- This plate closes the top of a welded robot stand and takes the screws of the robot's three feet.
- Datum: stand axis, plate underside.
- Below: a drum, 660 mm outside and 8 mm thick, welded on.
- Above: three pads, 140 × 90 × 12 mm, welded on and machined afterwards.
- Six M16 foot screws at x, y = (−143, ±232), (−93, ±232) and (252, ±25) mm. They pass the pads and reach 21 mm below them.
- Worst load: 27 kN up or down at one foot, shared by its two screws.
- Indoors, dust and water; both outer edges can be touched.
- Yearly need: 1,800.

The feet stand inside the drum wall, so the plate bends between them. The front foot is 252 mm out and the wall about 326 mm, a lever of 74 mm. With about 200 mm of width helping, 25 mm of plate sees 27,000 × 74 × 6 / (200 × 25²) = 96 MPa, well under the 225 MPa yield of S235 at this thickness.

The same 25 mm holds the full 21 mm of screw in tapped holes, so nobody needs to reach nuts inside the closed drum. The threads are cut through the pads after welding, which keeps them in line with the pad holes.

The plate is plasma-cut to 770 mm outside, which leaves a ledge for the drum's weld. A 340 mm bore, clear of all pads, takes out 18 kg. Edges are chamfered 1.5 mm on both sides.

The part in OpenSCAD (millimetres):

```openscad
// Riser top.

$fn = 360;

eps = 0.01;

riser_top_bore = 340;
riser_top_d = 770;
riser_top_width = 25;
riser_chamfer = 1.5;  // on the plasma-cut edges that a hand meets
foot_pitch = 50;
feet = [[-118, -232, 180], [-118, 232, 0], [252, 0, -90]];  // x, y, turn: each looks outward along its y
foot_bolt_d = 16;  // M16, tapped through

module ring(bore, d, width, edge) {
    rotate_extrude()
        polygon([
            [bore / 2 + edge, 0],
            [d / 2 - edge, 0],
            [d / 2, edge],
            [d / 2, width - edge],
            [d / 2 - edge, width],
            [bore / 2 + edge, width],
            [bore / 2, width - edge],
            [bore / 2, edge]
        ]);
}

module foot_holes() {
    for (x = [foot_pitch / 2, -foot_pitch / 2])
        translate([x, 0, -eps])
            cylinder(d = foot_bolt_d, h = riser_top_width + 2 * eps);
}

difference() {
    ring(riser_top_bore, riser_top_d, riser_top_width, riser_chamfer);
    for (foot = feet)
        translate([foot[0], foot[1], 0])
            rotate([0, 0, foot[2]])
                foot_holes();
}
```
